The frame of a one-handed bar clamp holds the fixed jaw, the mechanism and the user's hand on damp sites, 100,000 a year. In mm from the bar's centre line under the trigger pivot, x rearward and y toward the jaws, it guides a 20 x 5 bar, seats a 10 mm trigger pin at (0, 45) under 2.6 kN, a 6 x 24 brake pin at (30, 23) under 2.26 kN and a 4 mm release pin at (31, −28.5), and backs a 24 mm spring at x = 24.5 and two 6.5 mm ones at 49.5. A pad with a slot 34.7 x 4.7, 49.5 deep, puts 2.26 kN on the jaw, its face rising from (−61.5, 52.5) and leaning 2° forward; the 22 mm wide trigger swings back 17° from x = −32.5, a lid on six 3.5 mm tapping screws closes one side, and a cross pin in the bar may strike the front. Two drive plates rest on a rib at (2, −4), two 3 mm brake plates tilt behind the brake pin, and a soft grip is moulded onto the handle's back.

Jaw, housing and handle are one injection moulding in PA6-GF30, since any joint between them would carry the clamping moment or the pull of the hand. It parts on the bar's mid-plane, and the pins drop in from the open side.

- **Jaw arm:** an I-section near the pad, 26 mm wide with a 4 mm web, on a hollow root that the lid closes. This bears the bending without thick lumps. The arm ends in a 35 x 5 mm plate that the pad grips, with a bead to snap it on.
- **Brake pin:** bedded over its whole length in a brace, so the nylon sees 2,260 / (6 × 24) = 16 MPa.
- **Bar guides:** 20.4 x 5.4 mm at their narrowest, formed by slides, one at each end of the housing.
- **Front wall:** 6.3 mm thick round the bar, where the cross pin strikes. The other housing walls are 3.5 mm.
- **Handle:** a T-section with a 4 mm web at the front, which the trigger can swallow, and a 22 mm wide flange for the palm.

The part in FreeCAD (millimetres):

```python
"""Body. The brief's datum lies at x = 181, y = 0, z = 0 here. The lid, here called the cover, closes the far side, toward -z."""

import FreeCAD as App
import Part
from FreeCAD import Vector
from math import cos, radians, sin, tan

DRAFT, RIB_DRAFT, WALL, WEB = 1, 0.6, 3.5, 4
SLIP, RUN, SIDE_PLAY, GUIDE_PLAY = 0.1, 0.2, 0.3, 0.4  # fits
BAR_H = 20
BAR_T = 5
PAD_T = 12.5
PAD_Y = 52.5
TOE_IN = 2
BODY_PAD_X = 119.5
JAW_PLATE_W, JAW_PLATE_T = 35, 5
JAW_PLATE_H = 49.5
JAW_PLATE_R = 7
BARB_Y, BARB_D, BARB_H = 42, 2.4, 0.5  # a bead across the jaw plate snaps into the pad
ARM_Z, ARM_EDGE, POCKET_EDGE = 13, 1, 0.5
HOUSING = [(137.5, -30, 3.5), (215, -42.5, 3.5), (238.5, -18.5, 3.5), (226, 31, 4), (148.5, 19.5, 3.5)]
HOUSING_Z, HOUSING_EDGE = 16.5, 2.5
CREASE_Y, CREASE_ANGLE, BEAD_X, BEAD_W, BEAD_H = 2.5, 3.5, (152.5, 223.5), 1.4, 0.4  # a fine bead runs along the face's crease
ROOM_Z = HOUSING_Z - WALL
ARM = [(150, 15), (226.5, 15), (194, 71, 5), (124.5, 95), (125.5, 64.5), (148, 46.5, 5)]
ARM_POCKET = [(125.5, 91.5, 1), (126.5, 67.5, 1), (151, 49.5, 5), (191, 69, 0.8)]
TRIGGER_STOP_X = 148.5
ROOT_X = 201.2
TRIGGER_OPENING = [(TRIGGER_STOP_X, -26), (TRIGGER_STOP_X, -46), (ROOT_X, -46), (ROOT_X, -33)]
LIP_X = 201.5
HANDLE = [(176, -26.5), (176, -110), (LIP_X, -125), (LIP_X, -142.2, 3), (235, -135, 7), (240, -125, 7), (230, -76, 12), (215.5, -62, 22), (215, -39.5), (202, -37.5), (202, -26.5)]
HANDLE_Z, HANDLE_EDGE, HANDLE_BLEND = 11, 2.5, 2
HANDLE_POCKET = [(170, -15), (170, -144.5), (230.5, -131.5, 3), (221, -79.5, 12), (206, -65, 26), (206, -15)]
WEB_FRONT = [(170, -15), (170, -141), (LIP_X - 1.5, -141), (LIP_X + 1.5, -137), (199, -84, 250), (182, -37), (189, -26), (189, -15)]
WEB_STEP, WEB_STEP_H = [(188.5, -27), (188.5, -43), (191.5, -54.5), (204, -55.5), (202.5, -37.5), (202.5, -27)], 1.5
GRIP = [(210.5, -38), (210.5, -63, 22), (225, -77.5, 14), (233.5, -123.5), (245, -130), (245, -38)]
HANDLE_CORES = {(234, -129): (4, HANDLE_Z - WALL), (211.3, -38.4): (3.2, ROOM_Z)}  # diameter, floor: they core out its ends from the far side
BRAKE_T = 3
PUSH_PIN, SEAT_PIN = (180.5, 27), (211, 23)  # so far off the bar's centre line that the plates lock at a friction of 0.09 (0.10 on the thinnest bar)
PIN_D = 6
SEAT_PIN_L = 24
SEAT_PIN_Z = SEAT_PIN_L + SIDE_PLAY - ROOM_Z
REST_Y, REST_TILT = -4, 1  # the drive plates rest on the lower end of two ribs, one here and one on the cover, part of the way to their bite
REST_X = PUSH_PIN[0] + PIN_D / 2 - (PUSH_PIN[1] - REST_Y) * tan(radians(REST_TILT))
SPRING_SEAT_X, BRAKE_SPRING_SEAT_X, BRAKE_SPRING_Y, BRAKE_SPRING_Z = 205.5, 230.5, -6, 6.4
BRAKE_SPRING = dict(wire=0.7, outer=6.5, active_coils=6, free_length=18, fitted_length=11.9)
TRIGGER_Z = 11
PIVOT = (181, 45)
PIVOT_D = 10
PIVOT_L = 26
PIVOT_Z = 11.5
PIVOT_BOSS_D = 16
EYE_Z = 5.5
LEVER_Z = 10
LEVER_HEEL = [(215.4, -35), (222.5, -38.5, 1.2)]
LEVER_PIVOT = (212, -28.5)
LEVER_PIN_D = 4
LEVER_PIN_L = 28
RELEASE = 15
ARM_ROOM = [(153.5, 12), (218.5, 12), (218.5, 22), (193, 67, 1), (151.5, 47, 1)]
RAIL_IN, RAIL_OUT, REAR_RAIL_X = BAR_H / 2 - 0.5, BAR_H / 2 + WALL, SEAT_PIN[0] + PIN_D / 2 + 2 * BRAKE_T + GUIDE_PLAY
RAILS = [(146.6, 149, -14, -24), (REAR_RAIL_X, 238, -RAIL_IN, -RAIL_OUT), (REAR_RAIL_X, 238, RAIL_IN, RAIL_OUT)]
BRAKE_RIBS = [(REAR_RAIL_X, 228, 20.5, 23.5), (REAR_RAIL_X, 222.8, 13, 21), (REAR_RAIL_X, 234, -2.4, 0), (BRAKE_SPRING_SEAT_X, 235, -10, -1)]  # behind the plates' top; beside and behind their springs
FRONT_GUIDE_X, REAR_GUIDE_X = 154, REAR_RAIL_X - 1
SEAT_BRACE = [(202, 19.5), (SPRING_SEAT_X, 18, 2), (SPRING_SEAT_X, 10.5), (207.5, 10.5), (208, 16.5, 1.5), (212.5, 17), (212.5, 26, 0.5), (218, 26), (218, 29.5), (208, 29.5, 4), (202, 26.5)]
HANDLE_ROOT = [(185.5, -15.7), (185.5, -18), (188.3, -21), (188.3, -27.3), (192, -29.8), (ROOT_X, -29.8, 1), (ROOT_X, -39), (214, -41), (219, -37), (207.5, -20),
               (207.5, -10.5), (SPRING_SEAT_X, -10.5), (SPRING_SEAT_X, -15.7)]
ROOT_CORE = [(196, -18.7, 1), (200, -18.7, 1), (200, -26.5, 1), (193.5, -26.5, 0.6), (196, -23.5, 2)]
LEVER_ROOM = [(242, -30), (242, -13), (219, -13), (219, -18.5), (203.3, -18.5, 1), (203.3, -27.3, 2), (205.5, -30.4, 3), (208, -31), (209.3, -32.6, 4)]  # closed by the pressed heel
WALL_BACK = [(147.9, -12), (153.4, 14)]
FRONT_WALL = [(140, -15.2), (149, -15.2), (149, -14), *WALL_BACK, (153.5, 17.5), (140, 30)]
PLATE_REST = [(179.5, REST_Y), (REST_X - SLIP, REST_Y), (REST_X - SLIP, 3), (190.5, 3), (190.5, 5.5), (179.5, 5.5)]
LEVER_BOSS_D = 11  # joins the handle's root
CRADLES, CRADLE_Z = [(198, 219, 6.8, 9), (198, 219, -9, -6.8)], 10.3
SCREWS = {(144.5, -25): (9, 13), (192, -21.5): (9, 13), (205.8, -35.2): (6.8, 13), (202, 23): (9, 11.5), (189, 61.4): (9, 9.5), (155, 38): (9, 9.5)}  # spigot, z to which the boss is cored
BOSS_D = 8
PILOT_D = 2.7
SPIGOT_H = 3
SPIGOT_TAPER = 5


def turned(point, centre, angle):
    """A point of an outline, swung about a centre."""
    x, y, a = point[0] - centre[0], point[1] - centre[1], radians(angle)
    return centre[0] + x * cos(a) - y * sin(a), centre[1] + x * sin(a) + y * cos(a)


def strip(x0, x1, y0, y1):
    """A rectangular outline."""
    return [(x0, y0), (x1, y0), (x1, y1), (x0, y1)]


def corners(points):
    """Each corner of an outline, its radius, and the directions of the sides before and after it."""
    places = [Vector(p[0], p[1], 0) for p in points]
    for i, here in enumerate(places):
        after = places[(i + 1) % len(places)]
        radius = points[i][2] if len(points[i]) == 3 else 0
        yield here, radius, (here - places[i - 1]).normalize(), (after - here).normalize()


def inset(points, d):
    """An outline with its sides moved inward by d, and its rounded corners with them."""
    area = sum(a[0] * b[1] - b[0] * a[1] for a, b in zip(points, points[1:] + points[:1]))
    moved = []
    for p, r, u, v in corners(points if area > 0 else points[::-1]):
        k = d / (1 + u.dot(v))
        convex = u.x * v.y - u.y * v.x > 0
        radius = (r - d if convex else r + d) if r else 0
        moved.append((p.x - k * (u.y + v.y), p.y + k * (u.x + v.x), radius))
    return moved


def outline(points, z=0):
    """An outline with its rounded corners, drawn at a height z."""
    path = []
    for corner, r, u, v in corners(points):
        p = corner + Vector(0, 0, z)
        if r:
            half = u.getAngle(v) / 2
            reach = r * tan(half)
            path.append((p - u * reach, p + (v - u).normalize() * (r / cos(half) - r), p + v * reach))
        else:
            path.append((p,))
    edges = []
    last = path[-1][-1]
    for corner in path:
        edges.append(Part.LineSegment(last, corner[0]).toShape())
        if len(corner) == 3:
            edges.append(Part.Arc(*corner).toShape())
        last = corner[-1]
    return Part.Wire(edges)


def bore(centre, d, z0, z1):
    """A straight hole or peg."""
    return Part.makeCylinder(d / 2, abs(z1 - z0), Vector(*centre, min(z0, z1)))


def slab(points, z0, z1, edge=0, lean=DRAFT):
    """An outline, drawn from z0 to z1. It narrows that way by the draft, and its last edge is rounded."""
    way = 1 if z1 > z0 else -1
    ends = [outline(inset(points, way * z * tan(radians(lean))), z) for z in sorted((z0, z1))]
    solid = Part.makeLoft(ends, True, True)
    if edge:
        last = max(solid.Faces, key=lambda f: way * f.CenterOfMass.z)
        solid = solid.makeFillet(edge, last.Edges)
    return solid


def peg(centre, d, z0, z1, lean=RIB_DRAFT):
    """A round slab, d across at z = 0."""
    way = 1 if z1 > z0 else -1
    r0, r1 = (d / 2 - way * z * tan(radians(lean)) for z in (z0, z1))
    return Part.makeCone(r0, r1, abs(z1 - z0), Vector(*centre, z0), Vector(0, 0, way))


def both(half):
    """A slab to each side of the parting."""
    return half.fuse(half.mirror(Vector(0, 0, 0), Vector(0, 0, 1)))


def pockets(shape, floor=0, edge=0):
    """The same pocket in both sides."""
    return [slab(shape, side * HOUSING_Z, side * floor, edge) for side in (1, -1)]


def rib(shape, z0=HOUSING_Z, z1=-ROOM_Z):
    """A rib that stands on the skin of the body."""
    return slab(shape, z0, z1, lean=RIB_DRAFT)


def guide(mouth, waist):
    """A slot for the bar."""
    w, h = BAR_H + GUIDE_PLAY, BAR_T + GUIDE_PLAY
    way = 1 if waist > mouth else -1
    core = rib(strip(-h / 2, h / 2, -w / 2, w / 2), -abs(waist - mouth), 0)
    return core.rotated(Vector(0, 0, 0), Vector(0, 1, 0), way * 90).translated(Vector(waist, 0, 0))


def seated(plate):
    """A jaw plate, put in its place on the body."""
    return (
        plate.translated(Vector(-PAD_T / 2, 0, 0))
        .rotated(Vector(0, 0, 0), Vector(0, 1, 0), 180)
        .rotated(Vector(0, 0, 0), Vector(0, 0, 1), TOE_IN)
        .translated(Vector(BODY_PAD_X, PAD_Y, 0))
    )


def barb():
    return both(peg(((JAW_PLATE_T - BARB_D) / 2 + BARB_H, BARB_Y), BARB_D, 0, ARM_Z))


def jaw_plate():
    plate = both(rib(strip(-JAW_PLATE_T / 2, JAW_PLATE_T / 2, 0, JAW_PLATE_H), 0, JAW_PLATE_W / 2))
    tips = [e for e in plate.Edges if abs(e.CenterOfMass.z) > JAW_PLATE_W / 2 - 0.1 and e.CenterOfMass.y > JAW_PLATE_H - 1]
    return plate.makeFillet(JAW_PLATE_R, tips).fuse(barb())


def roof(z):
    """All that lies under the housing's face, which falls away above its crease."""
    fall = 60 * tan(radians(CREASE_ANGLE))
    points = [(-60, -HOUSING_Z), (CREASE_Y + 60, -HOUSING_Z), (CREASE_Y + 60, z - fall), (CREASE_Y, z, 10), (-60, z)]
    profile = Part.Face(outline(points))
    # x, y, z of the profile become y, z, x
    return profile.extrude(Vector(0, 0, 250)).rotated(Vector(0, 0, 0), Vector(1, 1, 1), 120)


def housing():
    shell = slab(HOUSING, 0, HOUSING_Z + 1).common(roof(HOUSING_Z))
    # the rim of the face, without the lines along its crease
    rim = [e for e in shell.Edges if e.CenterOfMass.z > ROOM_Z and e.BoundBox.YLength > 0.1]
    return shell.makeFillet(HOUSING_EDGE, rim).fuse(slab(HOUSING, 0, -ROOM_Z))


def handle():
    """The T-section handle, grip included."""
    return (
        both(slab(HANDLE, 0, HANDLE_Z, HANDLE_EDGE))
        .cut(pockets(HANDLE_POCKET, WEB / 2, HANDLE_BLEND) + pockets(WEB_FRONT))
        .fuse(slab(WEB_STEP, -0.2, WEB_STEP_H, lean=45).translated(Vector(0, 0, WEB / 2)))
    )


def side_ribs():
    """The pivots' bosses, the drive plates' rest, the cradles and a brake spring's keeper."""
    spring = BRAKE_SPRING_Z + BRAKE_SPRING["outer"] / 2 + SIDE_PLAY
    return [peg(PIVOT, PIVOT_BOSS_D, HOUSING_Z, EYE_Z + SIDE_PLAY),
            peg(LEVER_PIVOT, LEVER_BOSS_D, HOUSING_Z, LEVER_Z + SIDE_PLAY),
            rib(PLATE_REST, z1=TRIGGER_Z + SIDE_PLAY),
            *(rib(strip(*sizes), z1=CRADLE_Z) for sizes in CRADLES),
            rib(strip(REAR_RAIL_X + 2, BRAKE_SPRING_SEAT_X + SIDE_PLAY, BRAKE_SPRING_Y - 1, BRAKE_SPRING_Y + 1), z1=spring)]


def room():
    """The hollow of housing and arm, with the openings for trigger and lever, less the ribs."""
    lever_room = [turned(p, LEVER_PIVOT, -RELEASE) for p in LEVER_HEEL] + LEVER_ROOM
    ribs = [rib(shape) for shape in (*(strip(*sizes) for sizes in RAILS + BRAKE_RIBS), FRONT_WALL, SEAT_BRACE, HANDLE_ROOT)]
    bosses = [peg(p, BOSS_D, HOUSING_Z, -ROOM_Z) for p in SCREWS]
    inside = inset([p[:2] for p in HOUSING], WALL)
    return (
        rib(inside, -HOUSING_Z, HOUSING_Z)
        .fuse(rib(TRIGGER_OPENING, -HOUSING_Z, HOUSING_Z))
        .common(roof(ROOM_Z))
        .fuse(rib(ARM_ROOM, -HOUSING_Z, ARM_Z - WALL))
        .cut(ribs + bosses)
        .fuse([rib(shape, -HOUSING_Z, ROOM_Z) for shape in (lever_room, ROOT_CORE)])
        .cut(side_ribs())
    )


def blind_hole(centre, d, floor):
    """A pin's seat, from the parting to its floor."""
    return peg(centre, d + SLIP, -floor, 0).translated(Vector(0, 0, floor))


def pivot_holes():
    """Blind holes, half in the body and half in the cover."""
    return [blind_hole(PIVOT, PIVOT_D, PIVOT_Z), blind_hole(PIVOT, PIVOT_D, PIVOT_Z - PIVOT_L - RUN),
            bore(LEVER_PIVOT, LEVER_PIN_D + SLIP, -LEVER_PIN_L / 2 - RUN, LEVER_PIN_L / 2)]


def pin_bed():
    """The seat pin lies in its brace from end to end, and the cover keeps it in."""
    return bore(SEAT_PIN, PIN_D + SLIP, -HOUSING_Z, SEAT_PIN_Z)


def spigot(centre, d, z0=0):
    return peg(centre, d, z0, SPIGOT_H, SPIGOT_TAPER).translated(Vector(0, 0, -ROOM_Z))


def screw_holes():
    """Pilot holes, with seats for the cover's spigots."""
    return [peg(p, PILOT_D, -HOUSING_Z, z).fuse(spigot(p, d + SIDE_PLAY, -WALL)) for p, (d, z) in SCREWS.items()]


def handle_cores():
    return [peg(p, d, -HOUSING_Z, z) for p, (d, z) in HANDLE_CORES.items()]


def make_body():
    bead = slab(strip(*BEAD_X, -BEAD_W / 2, BEAD_W / 2), -0.3, BEAD_H, lean=45).translated(Vector(0, CREASE_Y, HOUSING_Z))
    holes = [guide(135, FRONT_GUIDE_X), guide(242, REAR_GUIDE_X), pin_bed(), *handle_cores(), *pivot_holes(), *screw_holes()]
    return (
        both(slab(ARM, 0, ARM_Z, ARM_EDGE))
        .cut(pockets(ARM_POCKET, WEB / 2, POCKET_EDGE))
        .fuse([housing(), seated(jaw_plate())])
        .fuse(bead)
        .cut(room())
        .fuse(handle().cut(pockets(GRIP)))
        .cut(holes)
        .removeSplitter()
    )


result = make_body()
Part.show(result)
```
